At each pivot of a robot arm, a ball bearing sits in the moving link and its inner ring is clamped to a fixed pad. We need the piece between the two. Distances are from the pad's face, outward.

- The bearing's inner ring, 15 mm bore and about 20 mm outside, starts at 4.0 mm.
- A 14.98 mm pin passes through the middle, into a bore that opens to 16 mm at the pad's face. An M5 screw in it clamps ring and spacer to the pad with about 5 kN.
- Clamping should draw the ring in by about 0.05 mm, to preload it against the bearing on the link's other side.
- The link has a lip from 1.0 to 2.5 mm with a 20.6 mm hole, then a 28 mm recess as far as the bearing. The link swings ±40° and mustn't rub.
- The piece is put in from outside, before the bearing, and mustn't drop out while the link is handled.
- 160 a year.

Length is the whole function here. The gap is 4.0 mm, so the spacer is 3.95 mm long, and the screw closes the last 0.05 mm and preloads the bearings.

The body is 20 mm outside, which meets the inner ring only and passes the lip's 20.6 mm hole with 0.3 mm all round. The bore is 15.1 mm, free on the pin. After both chamfers the foot still bears on 82 mm² of the pad: 5,000 / 82 = 61 MPa, light for 303 stainless, which also turns cleanly and doesn't rust at a bare joint.

A loose ring would fall through the lip as soon as the link is turned over. So a flange, 24 mm across and 0.9 mm thick, sits in the recess; once the foot is clamped to the pad, it has 0.25 mm to the lip and at least 0.3 mm to the bearing. It can't pass either, and it rubs on neither. At 160 a year it is a quick bar job on the lathe.

CAD program (FreeCAD, mm):

```python
"""Pivot spacer. z runs outward from the link's middle; the pad's face is at z = 60."""

import FreeCAD as App
import Part
from FreeCAD import Vector

RUN = 0.05  # added to the bore's radius, and taken off the length at the foot
LEAD_IN = 0.5
PIVOT_BEARING = (15, 32, 9)
PAD_Y = 60
EAR_IN = 61
EAR_OUT = 73
SPACER_LIP = (20.6, 1.5)
SPACER_FLANGE = (24, 0.9)
STUB_HEAD = 20


def spun(profile):
    """A solid of revolution about z from (radius, z) points."""
    points = [Vector(r, 0, z) for r, z in profile]
    face = Part.Face(Part.makePolygon(points + points[:1]))
    return face.revolve(Vector(0, 0, 0), Vector(0, 0, 1), 360)


def pivot_spacer_profile():
    """It has a little play toward the pad, which the pin's screw takes up to preload the pair of bearings."""
    hole, r, foot, top = PIVOT_BEARING[0] / 2 + RUN, STUB_HEAD / 2, PAD_Y + RUN, EAR_OUT - PIVOT_BEARING[2]
    flange = EAR_IN + SPACER_LIP[1] + 0.3
    return [(hole, foot), (r - LEAD_IN, foot), (r, foot + LEAD_IN), (r, flange), (SPACER_FLANGE[0] / 2, flange), (SPACER_FLANGE[0] / 2, flange + SPACER_FLANGE[1]), (r, flange + SPACER_FLANGE[1]), (r, top),
            (hole + LEAD_IN, top), (hole, top - LEAD_IN)]


profile = pivot_spacer_profile()

result = spun(profile)
Part.show(result)
```
